This link joins the robot's shoulder to its elbow, on the right-hand side only. Measure along it from the shoulder axis, and sideways from the robot's middle plane.

Shoulder reducer: spigot 400 mm, 18 M16 screws on a 444 mm circle, seat 85 mm to the right. Elbow reducer: 1,250 mm along, spigot 326 mm, 18 M12 on 372 mm, seat 190 mm to the right. Both reducers reach into the link from the left.

A counterbalance rod pulls backward on it with up to 92 kN. Its end is 40 mm wide on a 25 mm pin, 30 mm along, 255 mm toward the back and 290 mm to the right. It needs to swing as the link moves through 150°.

Two degrees past either end of that, the link has to stop against a buffer on the column, 278 mm from the shoulder axis and 143 mm to the right. The forearm turns through 244° and carries two buffers of its own, 242 mm from the elbow axis and 197 mm to the right. The link has to stop them 2° past either end.

A 42 mm cable conduit has to pass from shoulder to elbow, protected. A 78 mm tool hose runs along the outside, in clamps 280 and 972 mm along. Shoulder torque peaks at 30.2 kNm. Each kilogram here loads the shoulder. 400 a year.

Bending, twist from the one-sided mounting and a protected cable way all ask for a closed box. I cast it in ductile iron, with the reducer pockets and the rod's fork in the same piece.

At the slimmest stretch, about 900 mm along, the box is some 160 × 276 mm outside with 18 mm walls. That leaves about 850 cm³ after rounding, so 30.2 kNm gives 36 MPa. Thinner walls would carry it too, but the link must stay stiff and the iron must fill it. The walls thicken toward both hubs, which feed the waist as it freezes.

The fork grows out of the outer face and is 44 mm wide, so the 40 mm rod end floats. Its pin is held on both sides: 92 kN / (2 × 491 mm²) = 94 MPa in shear.

Windows in both hubs let the conduit in and out. Small cast pads outside take hose clamps. Machining needs two sides, and on the right a tilt of 18° for the two M8 holes of the cable guard in the lower window.

The model, in build123d:

```python
"""Link arm. x runs along it from the shoulder axis (A2) to the elbow (A3), y to the robot's left from its middle plane, and z toward the link's back. The link lies to the right, at negative y."""

import math
from collections import namedtuple
from itertools import accumulate
from types import SimpleNamespace as Sizes
from build123d import *

LINK_LENGTH = 1250  # A2 to A3
ELBOW = Pos(LINK_LENGTH, 0, 0)
UP, DOWN = Location(), Rot(180, 0, 0)
FORE = Plane.YZ.location
RIGHT = Plane.XZ.location
ADD, CUT = Mode.ADD, Mode.SUBTRACT
LEAD_IN = 0.5
PITCH = {4: 0.7, 5: 0.8, 6: 1, 8: 1.25, 10: 1.5, 12: 1.75, 16: 2, 24: 3}
TAP_DRILL = {4: 3.3, 5: 4.2, 6: 5, 8: 6.8, 10: 8.5, 12: 10.2, 16: 14, 24: 21}


def along(z):
    return Pos(0, 0, z)


def spin(angle):
    return Rot(0, 0, angle)


def evenly(count, first=0):
    return [first + 360 * k / count for k in range(count)]


def polar(r, angle):
    return r * math.cos(math.radians(angle)), r * math.sin(math.radians(angle))


def circle_of(pcd, angles, at=UP, way=UP):
    return [at * Pos(*polar(pcd / 2, a)) * way for a in angles]


def turn(profile, at=UP, mode=ADD):
    """Revolves the corners (r, z) of an outline about the z of at."""
    revolve(at * RIGHT * Face(outline(profile)), Axis(at), mode=mode)


def outline(corners):
    """A closed wire through corners (x, y), or (x, y, fillet); a negative fillet is a chamfer."""
    points, ends, edges = [Vector(*c[:2]) for c in corners], [], []
    for k, (p, c) in enumerate(zip(points, corners)):
        come, go, size = (p - points[k - 1]).normalized(), (points[(k + 1) % len(points)] - p).normalized(), c[2] if len(c) > 2 else 0
        run = -size if size < 0 else size * math.tan(math.radians(come.get_angle(go)) / 2)
        ends.append((p - come * run, come if size > 0 else None, p + go * run))
    for (a, come, b), (c, _, _) in zip(ends, ends[1:] + ends[:1]):
        if (b - a).length > 1e-6:
            edges.append(Edge.make_line(a, b) if come is None else Edge.make_tangent_arc(a, come, b))
        if (c - b).length > 1e-6:
            edges.append(Edge.make_line(b, c))
    return Wire(edges)


def slab(corners, z0, z1, at=UP, mode=ADD, edge=0):
    """Extrudes an outline from z0 to z1; edge rounds the rim at z1."""
    solid = Solid.extrude(along(z0) * Face(outline(corners)), (0, 0, z1 - z0))
    if edge:
        solid = solid.fillet(edge, solid.edges().filter_by_position(Axis.Z, z1, z1))
    add(at * solid, mode=mode)


def oblong(x0, x1, y0, y1, r=0):
    return [(x, y, r) for x, y in ((x0, y0), (x1, y0), (x1, y1), (x0, y1))]


def disc(d, z0, z1, at=UP, mode=ADD):
    """A cylinder at one place or at several."""
    one = Solid.make_cylinder(d / 2, abs(z1 - z0), Plane.XY.offset(min(z0, z1)))
    add([place * one for place in (at if isinstance(at, list) else [at])], mode=mode)


def bore(d, depth, at, stock=0, lead=LEAD_IN):
    """A seat that goes into the face at `at` along its -z, with a lead-in. With stock: the room that is cast for it."""
    r = d / 2 - stock
    mouth = [(r, stock + 1)] if stock else [(r, -lead), (r + lead, 0)]
    turn([(0, stock - depth), (r, stock - depth), *mouth, (0, mouth[-1][1])], at, CUT)


def eased(rows, count):
    """Rows at even steps of their first size, on curves that pass through the given ones without overshooting."""
    rates = [[(v - u) / (b[0] - a[0]) for u, v in zip(a, b)] for a, b in zip(rows, rows[1:])]
    slopes = [rates[0], *([2 * p * q / (p + q) if p * q > 0 else 0 for p, q in zip(a, b)] for a, b in zip(rates, rates[1:])), rates[-1]]
    for i in range(count):
        x = rows[0][0] + (rows[-1][0] - rows[0][0]) * i / (count - 1)
        k = min(sum(r[0] <= x for r in rows), len(rows) - 1) - 1
        h = rows[k + 1][0] - rows[k][0]
        t = (x - rows[k][0]) / h
        yield [(1 + 2 * t) * (1 - t) ** 2 * a + t * (1 - t) ** 2 * h * p + t * t * (3 - 2 * t) * b + t * t * (t - 1) * h * q
               for a, b, p, q in zip(rows[k], rows[k + 1], slopes[k], slopes[k + 1])]


def flow(rows, wall=0, span=None, count=12, mode=ADD, bevel=0):
    """Lofts a body along x through rows (x, y0, y1, z0, z1, corner radius, lean); by lean the section is narrower at y0, and bevel chamfers its corners at y1.
    With wall: the room inside it, over span. A room's core has flat faces and bevelled corners."""
    if span:
        rows = [r for r in eased(rows, int(rows[-1][0] - rows[0][0]) + 1) if span[0] - 0.01 <= r[0] <= span[1] + 0.01]
    runs = accumulate((math.hypot(b[0] - a[0], b[4] - a[4]) for a, b in zip(rows, rows[1:])), initial=0)
    sections = []
    for _, x, y0, y1, z0, z1, r, lean in eased([(run, *row) for run, row in zip(runs, rows)], count):
        y0, y1, z0, z1, r = y0 + wall, y1 - wall, z0 + wall, z1 - wall, max(r - wall, 8)
        wire = outline([(y0, z0 + lean, r), (y1, z0, -bevel or r), (y1, z1, -bevel or r), (y0, z1 - lean, r)])
        if mode is CUT:
            wire = Wire.make_polygon([edge @ t for edge in wire.order_edges() for t in ((0,) if edge.geom_type == GeomType.LINE else (0, 1 / 3, 2 / 3))])
        sections.append(FORE * along(x) * wire)
    add(Solid.make_loft(sections, ruled=True), mode=mode)


def swell(outlines, at=UP, mode=ADD, count=0):
    """Lofts a body along z through outlines, given by their z: straight from one to the next, or on a curve through count sections."""
    if count:
        rows = eased([(z, *(size for corner in corners for size in corner)) for z, corners in outlines.items()], count)
        outlines = {z: list(zip(sizes[::3], sizes[1::3], sizes[2::3])) for z, *sizes in rows}
    add(at * Solid.make_loft([along(z) * outline(corners) for z, corners in outlines.items()], ruled=True), mode=mode)


def pad(corners, high, spread, at=UP):
    """A cast pad whose top is the z = 0 of at, and which spreads toward its foot."""
    middle = sum((Vector(*c[:2]) for c in corners), Vector()) / len(corners)
    foot = [(x + math.copysign(spread, x - middle.X), y + math.copysign(spread, y - middle.Y), r + spread) for x, y, r in corners]
    swell({-high: foot, 0: corners}, at)


Hole = namedtuple("Hole", "at d depth tap tap_depth pitch reamed", defaults=(0, 0, 0, False))


def drilled(places, d, depth, reamed=False):
    return [Hole(at, d, depth, reamed=reamed) for at in places]


def tapped(places, m, tap_depth, pitch=0):
    d = m - pitch if pitch else TAP_DRILL[m]
    return [Hole(at, d, math.ceil(tap_depth + 2.5 * (pitch or PITCH[m])), m, tap_depth, pitch or PITCH[m]) for at in places]


def drill(holes):
    cutters = []
    for h in holes:
        mouth = [(h.d / 2, -h.tap_depth), (h.tap / 2, -h.tap_depth), (h.tap / 2, 0)] if h.tap else [(h.d / 2, 0)]
        section = RIGHT * Face(outline([(0, -h.depth - 0.3 * h.d), (h.d / 2, -h.depth), *mouth, (0, 0)]))
        cutters.append(h.at * Solid.revolve(section, 360, Axis.Z))
    add(cutters, mode=CUT)


def on(frame, places):
    return [frame * at for at in places]


A2_UNIT = Sizes(carrier=340, long=105, pilot=130, input=56, case=400, gap=10, rim=480, flange=(25, 50), sunk=8, spigot=400, end=117, end_bore=0, race=14, ratio=290,
                case_bolts=(16, 45, 444, evenly(18, 10)), carrier_bolts=(16, 80, 300, evenly(12, 15)), seat=-50, rings=(134, 406))
A3_UNIT = Sizes(carrier=280, long=93, pilot=130, input=56, case=326, gap=10, rim=410, flange=(23, 45), sunk=0, spigot=326, end=105, end_bore=0, race=10, ratio=240,
                case_bolts=(12, 40, 372, evenly(18, 10)), carrier_bolts=(16, 60, 236, [a + b for a in evenly(4) for b in (-17, 0, 17)]), seat=-35, rings=(134, 332))
LINK_SEAT = 14  # the depth to which the link arm's pockets centre their reducers
A2_FACE, A3_FACE = -35, -145  # the carriers' faces, across
A2_AT = Pos(0, A2_FACE, 0) * RIGHT
A3_AT = Pos(0, A3_FACE, 0) * RIGHT


def case_bolts(unit, z, way=UP):
    return circle_of(*unit.case_bolts[2:], along(z), way)


EYE = (30, 255)  # x and z on the link arm
EYE_AT = Pos(EYE[0], 0, EYE[1]) * RIGHT
EYE_PIN = Sizes(d=25, head=70, head_t=8, pcd=48, face=350, recess=76, ear=362, fork=(268, 312), end=232)
OIL_PLUG = Sizes(d=16, pitch=1.5, long=12, collar=21, collar_t=3, key=8)  # DIN 908


def plug_holes(places, depth):
    return [Hole(at, OIL_PLUG.d - OIL_PLUG.pitch, depth, OIL_PLUG.d, OIL_PLUG.long + 4, OIL_PLUG.pitch) for at in places]


A2_STOP = Sizes(r=278, angle=193.2, thick=46, y=(-60, -165), out=296, wall=310)  # a buffer on each side is met 2 degrees past the range
LINK_SKIN = [(-234, -192, -92, 24, 3), (-223, -203, -92, 75, 12), (-190, -204, -92, 138, 10), (-138, -208, -92, 190, 10), (-73, -227, -92, 224, 12), (0, -276, -92, 235, 26),
             (73, -322, -92, 224, 52), (138, -351, -94, 192, 46), (210, -373, -104, 160, 27), (310, -395, -148, 145, 14), (430, -413, -184, 141, 12), (600, -428, -215, 139, 12),
             (760, -429, -240, 138, 11), (910, -412, -252, 138, 9), (1020, -386, -236, 148, 11), (1110, -361, -216, 172, 16), (1187, -341, -198, 195, 19), (1250, -326, -197, 204, 13),
             (1313, -313, -197, 194, 9), (1370, -300, -197, 165, 9), (1415, -293, -197, 120, 10), (1444, -287, -197, 63, 10), (1453, -276, -197, 24, 3)]  # x, y0, y1, half the width, lean
LINK_ROOM = [(0, -244, -150, -156, 156, 30, 20), (140, -332, -130, -160, 160, 30, 44), (230, -358, -130, -128, 128, 20, 16), (330, -381, -175, -124, 124, 10, 12),
             (460, -399, -207, -122, 122, 8, 12), (600, -411, -233, -121, 121, 8, 11), (760, -412, -258, -120, 120, 8, 10), (910, -394, -269, -120, 120, 8, 8),
             (1020, -367, -252, -123, 123, 16, 7), (1120, -326, -240, -104, 104, 24, 10)]
EAR_ROWS = [(-96, -212, 120, -224, 160, 206, -180), (-66, -222, 120, -262, 186, 236, -196), (-34, -244, 116, -340, 212, 276, -212), (-4, -264, 110, -358, 206, 308, -222),
            (30, -286, 104, -360, 200, 318, -224), (76, -314, 80, -362, 186, 300, -220), (140, -344, 40, -364, 160, 256, -212), (220, -370, 20, -377, 120, 202, -206),
            (320, -391, 10, -394, 90, 158, -206), (430, -404, 10, -406, 70, 130, -216)]
LOWER_HUB = Sizes(d=482, face=A2_UNIT.flange[1] - A2_FACE, floor=180, window=(-186, 76), half=140)
UPPER_HUB = Sizes(d=416, face=A3_UNIT.flange[1] - A3_FACE, floor=276, dish=158, boss=108)
A2_LUGS = (224, 52.5)  # where the two lugs strike, from the link arm's length toward its back
A3_STOP = Sizes(r=242, angle=15, thick=46, y=197, lugs=(-141.5, 127.5))  # the lugs meet the buffers 2 degrees past the range
PAD_TOP = 442
LINK_PADS = [(x, z) for x in (843, 744, 674, 456) for z in (0, 62)] + [(596, 36)]
CLAMP_SCREWS = [Pos(0, s * 20) for s in (-1, 1)]
LINK_CLAMPS = [Pos(x, y, -24) * RIGHT for x, y in ((280, -392), (972, -400))]
CONDUIT_GLAND = Sizes(at=RIGHT * Pos(1112, 42, 281) * spin(16), d=50, high=27, screw=Pos(4, -35), foot=4)
LINK_PLUGS = [hub * RIGHT * Pos(x, s * z, floor) for hub, x, z, floor in ((UP, 6, 96, LOWER_HUB.floor), (ELBOW, 0, 90, UPPER_HUB.floor)) for s in (-1, 1)]
LEDGE = Sizes(x=(-76, -26), half=72, top=191, wedge=45, slope=18)
CABLE_GUARD = Sizes(at=RIGHT * Pos(-66, 0, LEDGE.top + 1) * Rot(0, -LEDGE.slope, 0), d=55, wall=1.5, flat=40, long=168, screws=[Pos(20, s * 25) for s in (-1, 1)])
STAY = Sizes(at=[RIGHT * Pos(-42, s * 58, LEDGE.top) for s in (-1, 1)], d=5, eye=7.5, long=104)
EYE_PIN_SCREWS = circle_of(EYE_PIN.pcd, evenly(4, 45), EYE_AT * along(EYE_PIN.face))
LINK_HOLES = (tapped(on(A2_AT, case_bolts(A2_UNIT, A2_UNIT.flange[1], DOWN)), 16, 32) + tapped(on(ELBOW * A3_AT, case_bolts(A3_UNIT, A3_UNIT.flange[1], DOWN)), 12, 22)
              + tapped([RIGHT * Pos(x, z, PAD_TOP) for x, z in LINK_PADS], 8, 15) + tapped([a * b for a in LINK_CLAMPS for b in CLAMP_SCREWS], 8, 18)
              + drilled([EYE_AT * along(EYE_PIN.face)], EYE_PIN.d, 130, reamed=True) + tapped(EYE_PIN_SCREWS, 6, 15)
              + tapped(on(CABLE_GUARD.at, CABLE_GUARD.screws) + STAY.at, 8, 16) + tapped([CONDUIT_GLAND.at * CONDUIT_GLAND.screw], 6, 12))
LINK_CLAMPING = plug_holes(LINK_PLUGS, 32)  # to fill and drain A2 and A3; on the machine the casting is held by them


def clamp_seat(inset=0):
    return oblong(inset - 42, 42 - inset, inset - 64, 64 - inset, 12)


def link_casting(stock=0):
    low, top = LOWER_HUB, UPPER_HUB
    with BuildPart() as link:
        flow([(x, y0, y1, -half, half, 13, lean) for x, y0, y1, half, lean in LINK_SKIN], count=104, bevel=10)
        turn([(0, low.face - stock), (low.d / 2, low.face - stock), (low.d / 2, 112), (low.d / 2 - 16, 128), (0, 128)], RIGHT)
        turn([(0, top.face - stock), (top.d / 2, top.face - stock), (top.d / 2, 214), (top.d / 2 - 16, 230), (0, 230)], ELBOW * RIGHT)
        add(Solid.make_loft([FORE * along(x) * outline([(root_y, root_z), (cheek_y, cheek_z, 50), (cheek_y, tip, 13), (inner, tip, -9), (inner, root_z)])
                             for x, root_y, root_z, cheek_y, cheek_z, tip, inner in eased(EAR_ROWS, 36)], ruled=True))
        turn([(0, 226), (50, 226), (50, EYE_PIN.ear), (0, EYE_PIN.ear)], EYE_AT)
        slab([(205, 0), (A2_STOP.out - 2, 0, 4), (A2_STOP.out - 2, 16, 14), (205, 105)], 115, 175, RIGHT * spin(A2_LUGS[0]), edge=3)
        slab([(205, 0), (205, -70), (A2_STOP.out - 2, -24, 10), (A2_STOP.out - 2, 0, 4)], 115, 175, RIGHT * spin(A2_LUGS[1]), edge=3)
        for angle, side in zip(A3_STOP.lugs, (-1, 1)):
            slab([(180, 0), (A3_STOP.r + 18, 0, 4), (A3_STOP.r + 18, side * 22, 8), (180, side * 60)], top.face + 1, 240, ELBOW * RIGHT * spin(angle), edge=3)
        for x, z in LINK_PADS:
            pad(oblong(x - 20, x + 20, z - 14, z + 14, 6), 40 + stock, 10, RIGHT * along(PAD_TOP + stock))
        for at in LINK_CLAMPS:
            pad(oblong(-30, 30, -52, 52, 8), 16, 16, at)
            slab(oblong(-29, 29, -51, 51, 8), -1, stock, at)
            slab(clamp_seat(), stock, 30, at, CUT)
        # the hollow, and the windows through which the cable set goes in and comes out
        flow(LINK_ROOM, count=11, mode=CUT)
        slab([(108, 108), (262, 108), (200, 180, 40), (112, 232, 14)], 245, 326, RIGHT, CUT)  # up into the ear
        disc(low.d - 50, 100, low.floor + 0.5, RIGHT)
        disc(top.d - 54, 210, top.floor + 1, ELBOW * RIGHT)
        (x0, x1), half = low.window, low.half
        mouth = lambda inset: [(x0 + 1.5 * inset, inset - half, 136 - inset), (x1, inset - half, 112 - inset), (x1, half - inset, 112 - inset), (x0 + 1.5 * inset, half - inset, 136 - inset)]
        swell({low.floor: mouth(26), low.floor + 4: mouth(15), low.floor + 12: mouth(6), low.floor + 26: mouth(0), 350: mouth(-3)}, RIGHT, CUT)
        pad(oblong(*LEDGE.x, -LEDGE.half, LEDGE.half, 6), 16, 4, RIGHT * along(LEDGE.top))
        slab(oblong(0, CABLE_GUARD.flat, -LEDGE.wedge, LEDGE.wedge, 4), -18, 0, CABLE_GUARD.at)
        turn([(0, top.floor), (top.boss, top.floor), (top.boss + 16, top.floor - 7), (top.dish - 12, top.floor - 7), (top.dish - 4, top.floor + 2), (top.dish + 4, 400), (0, 400)], ELBOW * RIGHT, CUT)
        turn([(0, top.floor + 3), (84, top.floor + 3), (104, 400), (0, 400)], ELBOW * RIGHT * Pos(-86, 20), CUT)  # the scoop from which the conduit comes
        slab(oblong(-18, 18, -46, 10, 8), -20, 0, CONDUIT_GLAND.at)
        sweep_of_rod = [(*polar(70, -25), 20), polar(260, 30), polar(260, 125), polar(330, 200), polar(260, 218), (*polar(62, 280), 20)]
        slab(sweep_of_rod, *EYE_PIN.fork, EYE_AT, CUT)
        bore(EYE_PIN.recess, EYE_PIN.ear + 10 - EYE_PIN.face, EYE_AT * along(EYE_PIN.ear + 10), stock)
        for unit, at in ((A2_UNIT, A2_AT), (A3_UNIT, ELBOW * A3_AT)):
            turn([(0, 0), (unit.spigot / 2 - 4, 0), (unit.spigot / 2 - 4, unit.end + 4, -4), (0, unit.end + 4)], at, CUT)
            bore(unit.spigot, LINK_SEAT, at * along(unit.flange[1]) * DOWN, stock)
    return link.part


with BuildPart() as link:
    add(link_casting())
    drill(LINK_HOLES + LINK_CLAMPING)

result = link.part
```
